- Job: close off the 10 kV room of a substation kiosk from the transformer room, and carry the 10 kV gear.
- Frame: uprights 2098.4 mm apart; floor to rail, 2168.8 mm.
- Three insulating bushings pass through it 210, 420 and 630 mm right of the middle, seen from the front, 1351 mm above the floor. Each has an 82 mm barrel and a 120 mm square flange on the rear face, with four M8 screws on a 90 mm square.
- A 9.5 mm backing plate on the front face has the threads for these screws and takes the push of fuses and earthing blades.
- Four upright rails on the rear face, 876 to 2156 mm above the floor, carry up to 195 kg of gear, whose terminals stand 244 mm off that face.
- A sheet steel divider stands square to the rear face and is welded to it, 20 mm left of the middle, from the floor to 2151 mm up.
- Two 32 mm earthing bosses meet the rear face, 700 mm left and 100 mm right of the middle, 816 mm up.
- No other openings are allowed.
- 120 a year, in a ventilated outdoor cabin.

A closed wall is wanted, with three live conductors through it and switchgear hung on its rear. I cut it from 2.28 mm S235 sheet in two halves, each 1049.2 × 2168.8 mm, as stock sheets end at 2000 mm wide. An upright butt weld on the middle line, clear of holes, rails and divider, joins them to 2098.4 × 2168.8 mm, and I weld the whole into its frame.

Each bushing gets an 87 mm hole. That leaves 2.5 mm all round the 82 mm barrel, so the bushing goes in from the rear, and the 120 mm flange still covers the edge by 16.5 mm.

The twelve screw holes are 9 mm, clear for M8. Threads in this sheet would have less than two turns, so the screws reach through to the backing plate, which also spreads the push over more of the wall.

The gear's weight runs down in the plane of the sheet: 1910 N / (2098 × 2.28 mm²) = 0.4 MPa. The gear also tips the wall. Taken at the terminals, 244 mm out, its weight gives 1910 N × 0.244 m = 466 N m, of which 466 × 876 / 2169 = 188 N m reaches the plain sheet at the rails' feet: 188,000 N mm / (2098 × 2.28² / 6 mm³) = 104 MPa, under half of the 235 MPa at which S235 yields. The rails, and the divider down to the floor, supply the stiffness that a flat sheet lacks, so I add no folds. All fifteen holes lie in the right half, so laser cutting places them in one setting, which keeps the three bushings in line.

The model, in build123d:

```python
"""HV partition, its two halves joined. From the middle of its lower edge, X runs to the right as seen from the front, and Y up; z = 0 is the rear face."""

from build123d import *

SHEET = 2.28
PLATE_3 = 3.04
CHANNEL = (76.2, 38.1, 5)
UPRIGHT = (95.25, 50.8, 3)
RAIL = (50.8, 76.2, 3)
CLEAR = {4: 4.5, 5: 5.5, 6: 6.6, 8: 9, 10: 11, 12: 13.5, 16: 17.5, 20: 21}  # clearance holes
WIDTH, LENGTH, WALL_H = 2200, 3000, 2245
BLOCK_H = 85
FLOOR = BLOCK_H + CHANNEL[0] + PLATE_3
OPENING_H = WALL_H - RAIL[1]
WALL_X = WIDTH / 2 - UPRIGHT[1]  # half the distance between the uprights
POLE_PITCH, SWITCH_X = 210, 420
POST_D = 82
PIVOT_Z = 1980
TONGUE_OFFSET = 40
HINGE_POST_Z = PIVOT_Z - TONGUE_OFFSET
CLIP_OFFSET = 50
FUSE_CAP = (45, 33)
FUSE_BODY = (56, 292)
FUSE_Z = HINGE_POST_Z - CLIP_OFFSET - (FUSE_BODY[1] + FUSE_CAP[1]) / 2
WALL_BUSHING_Z = 2 * FUSE_Z - HINGE_POST_Z
WALL_BUSHING_BOLTS = (90, 90, 2, 2)


def grid(step_x, step_y, nx, ny, centre=(0, 0)):
    return [(centre[0] + (i - (nx - 1) / 2) * step_x, centre[1] + (j - (ny - 1) / 2) * step_y) for i in range(nx) for j in range(ny)]


def pattern(sketch, spots, plane):
    return Sketch([plane.location * Pos(*spot) * sketch.face() for spot in spots])


def circles(d, spots=((0, 0),), plane=Plane.XY):
    with BuildSketch() as sketch:
        Circle(d / 2)
    return pattern(sketch.sketch, spots, plane)


def rectangles(w, h, spots=((0, 0),), plane=Plane.XY, r=0, angle=0):
    with BuildSketch() as sketch:
        RectangleRounded(w, h, r, rotation=angle) if r else Rectangle(w, h, rotation=angle)
    return pattern(sketch.sketch, spots, plane)


def pierce(*sketches, depth=2 * LENGTH):
    """Cuts the sketches through the piece that is being built, or to a depth each side of their planes."""
    for sketch in sketches:
        extrude(Pos(sketch.faces()[0].normal_at() * -depth) * sketch, 2 * depth, mode=Mode.SUBTRACT)


def blank(shape, thick, *holes):
    """A flat piece on z = 0, with its holes."""
    with BuildPart() as plate:
        extrude(shape, thick)
        pierce(*holes)
    return plate.part


def partition(*holes):
    return blank(rectangles(2 * WALL_X, OPENING_H, [(0, OPENING_H / 2)]), SHEET, *holes)


def wall_bushing_holes(screw, centre=(0, 0)):
    bushings = grid(POLE_PITCH, 0, 3, 1, centre)
    return circles(POST_D + 5, bushings), circles(screw, [spot for bushing in bushings for spot in grid(*WALL_BUSHING_BOLTS, bushing)])


result = partition(*wall_bushing_holes(CLEAR[8], (SWITCH_X, WALL_BUSHING_Z - FLOOR)))
```
